Inside a telescopic drive shaft, the free end of a 12 mm steel spline shaft needs steadying in an anodised aluminium tube of 18 mm bore, in which it slides at every pick without added grease: by up to 214 mm in the robot's working space, and 354 mm from stop to stop. The piece sits on the shaft's end face, where an M6 cap screw (head 10 across, 6 high) clamps a steel sleeve of 8 mm outside diameter and 4.5 length; the piece must not be clamped with it. A rubber buffer ring, 17 across and 3 high, is pressed on the shaft flush with that end face; when the telescope is fully drawn out, the spline nut pushes the ring against the piece. When the telescope is fully closed, a plug stands 13 mm beyond that end face. Forty are needed a year.

Acetal slides dry on anodised aluminium and turns cleanly from rod, so the piston is one small turned ring. Its outside is 17.85, which leaves 0.15 in the 18 mm bore: close enough to steady the shaft, loose enough not to bind.

It has to float, so the web under the screw head is 4.3 thick against the sleeve's 4.5, and its bore is 8.2 on the 8 mm sleeve. The screw tightens on steel, and the plastic keeps 0.2 of play both ways and can centre itself in the tube.

The head sits in an 11 mm recess, 6.7 deep. At 11 mm overall length the piston covers the head and still stays 2 mm short of the plug. Both outer edges are chamfered so that they do not scrape the bore. The flat underside backs the buffer ring, and the web passes its push to the screw head. They meet on about 16 mm², which at acetal's 60 MPa carries about 1 kN.

The part in OpenSCAD (millimetres):

```openscad
// Guide piston. z runs along the shaft from the centre of the universal joint at its other end; the end face on which the piston sits is at z = 419.

$fn = 96;

TELESCOPE_BORE = 18;
SPLINE_TOP = 419;
PISTON_L = 11;
PISTON_SEAT = 11;
PISTON_SUNK = 6.7;
PISTON_TOP = SPLINE_TOP + PISTON_L;
PISTON_SLEEVE = [6.4, 8, PISTON_L - PISTON_SUNK + 0.2];  // the screw clamps this, and the piston floats on it
PISTON_BORE = PISTON_SLEEVE[1] + 0.2;
PISTON_R = (TELESCOPE_BORE - 0.15) / 2;
BOTTOM_CHAMFER = 0.4;
TOP_CHAMFER = 0.6;

module piston() {
    rotate_extrude()
        polygon([
            [PISTON_BORE / 2, SPLINE_TOP],
            [PISTON_R - BOTTOM_CHAMFER, SPLINE_TOP],
            [PISTON_R, SPLINE_TOP + BOTTOM_CHAMFER],
            [PISTON_R, PISTON_TOP - TOP_CHAMFER],
            [PISTON_R - TOP_CHAMFER, PISTON_TOP],
            [PISTON_SEAT / 2, PISTON_TOP],
            [PISTON_SEAT / 2, PISTON_TOP - PISTON_SUNK],
            [PISTON_BORE / 2, PISTON_TOP - PISTON_SUNK]
        ]);
}

piston();
```
